- Drives a sweeper's side brush from a belt, at half the speed of the driving pulley.
- Heights from the floor on the brush's axis, mm.
- Belt: rubber, 1.2 x 1.2, running at height 42.8. The driving groove is 6.8 across at its bottom, 75.5 away.
- Brush shaft: a stem 3.2 across with flats 2.4 apart, rising from a shoulder at 39.7. Its two spring barbs, 4.0 across, have their square backs at 46.1 and must hold the pulley for good.
- The shaft's fixed bearing ends at 39.5 and is 9.2 across there.
- 200 rpm, 3 N mm.
- Needed: 400,000 a year, two per sweeper.

The belt's middle line sets the ratio. On the driver it runs at 6.8 + 1.2 = 8 mm, so here it must run at 16, and the groove's bottom is 14.8 across.

The groove is 1.4 wide for the 1.2 belt. Flanges stand 1.6 above its bottom, so the belt sits wholly inside them even if it climbs a little.

The hub fills the stem from 39.7 to 46, leaving 0.1 under the barbs. Its hole is 3.32 with flats 2.52 apart: loose enough to push on by hand, and the flats carry the torque. That long hub also keeps the pulley square to the belt.

I use acetal, which keeps its shape under the flats. A solid disc would sink, so rim and hub are joined by a 1.1 web with four ribs 1 mm wide. The groove is an undercut and needs two slides in the mould.

CAD program (build123d, mm):

```python
"""Brush pulley."""

import math
from functools import cache
from build123d import *

ADD, CUT, KEEP = Mode.ADD, Mode.SUBTRACT, Mode.INTERSECT
DRAFT = 1.0
RIB_DRAFT = 0.6
SINK = 0.2  # how far a feature is drawn into the wall that it grows from
PLAY = 0.2
BELT = 1.2
BELT_Z = 42.8
LARGE_GROOVE_D = 14.8
PULLEY_TEETH_Z = 41.2
PULLEY_TOP_Z = 44.4
TOWER_Z = 39.5
PULLEY_HUB_Z = 46
PULLEY_STEM = (3.2, 2.4, 1.3)
STEM_PLAY = 0.12


def turned(profile, mode=ADD):
    """Revolves (r, z) corners about the upright axis; a third number rounds that corner."""
    with BuildSketch() as section:
        Polygon(*[p[:2] for p in profile], align=None)
        for p in profile:
            if len(p) > 2:
                fillet(section.vertices().sort_by_distance(p[:2])[0], p[2])
    add(Solid.revolve(Plane.XZ * section.face(), 360, Axis.Z), mode=mode)


def prism(outline, z0, z1, mode=ADD, draft=DRAFT):
    """Extrudes an outline from z0 to z1, up or down. It narrows on its way by the draft, or widens by a negative one."""
    way = math.copysign(1, z1 - z0)
    solid = Solid.extrude(Pos(0, 0, z0) * outline.face(), (0, 0, z1 - z0))
    if draft:
        sides = [f for f in solid.faces() if abs(f.normal_at().Z) < 0.5]
        solid = solid.draft(sides, Plane((0, 0, z0), z_dir=(0, 0, way)), draft)
    add(solid, mode=mode)


def block(xs, ys, z0, z1, mode=ADD, draft=DRAFT, corner=0):
    """A rectangular prism over the spans xs and ys."""
    with BuildSketch() as plan:
        with Locations((sum(xs) / 2, sum(ys) / 2)):
            Rectangle(abs(xs[1] - xs[0]), abs(ys[1] - ys[0]))
        if corner:
            fillet(plan.vertices(), corner)
    prism(plan.sketch, z0, z1, mode, draft)


def span(width, middle=0):
    return middle - width / 2, middle + width / 2


def flatted_outline(d, flats, turn=0):
    """A circle with two flats, which lie along x."""
    with BuildSketch() as plan:
        Circle(d / 2)
        Rectangle(2 * d, flats, rotation=turn, mode=KEEP)
    return plan.sketch


def belt_groove(d, flange, low):
    """The corners of a pulley's rim from low upward: two flanges with a groove between."""
    half = BELT / 2 + 0.1
    return [(flange, low), (flange, BELT_Z - half - 0.2), (d / 2, BELT_Z - half), (d / 2, BELT_Z + half), (flange, BELT_Z + half + 0.2), (flange, PULLEY_TOP_Z)]


def stem_outline(stem, grow=0):
    return flatted_outline(stem[0] + grow, stem[1] + grow, 90)


@cache
def make_brush_pulley():
    low, web, rim = TOWER_Z + PLAY, PULLEY_TEETH_Z + 1.1, LARGE_GROOVE_D / 2 - 1.2
    with BuildPart() as pulley:
        turned([(0, low), (3.1, low), (3.2, PULLEY_TEETH_Z), *belt_groove(LARGE_GROOVE_D, LARGE_GROOVE_D / 2 + 1.6, PULLEY_TEETH_Z),
                (rim, PULLEY_TOP_Z), (rim - 0.1, web), (3, web), (2.9, PULLEY_HUB_Z), (0, PULLEY_HUB_Z)])
        with PolarLocations(0, 4, 45):
            block((2.6, rim + 0.4), span(1), web - SINK, PULLEY_TOP_Z)
        prism(stem_outline(PULLEY_STEM, STEM_PLAY), PULLEY_HUB_Z, low, CUT, -RIB_DRAFT)
    return pulley.part


result = make_brush_pulley()
```
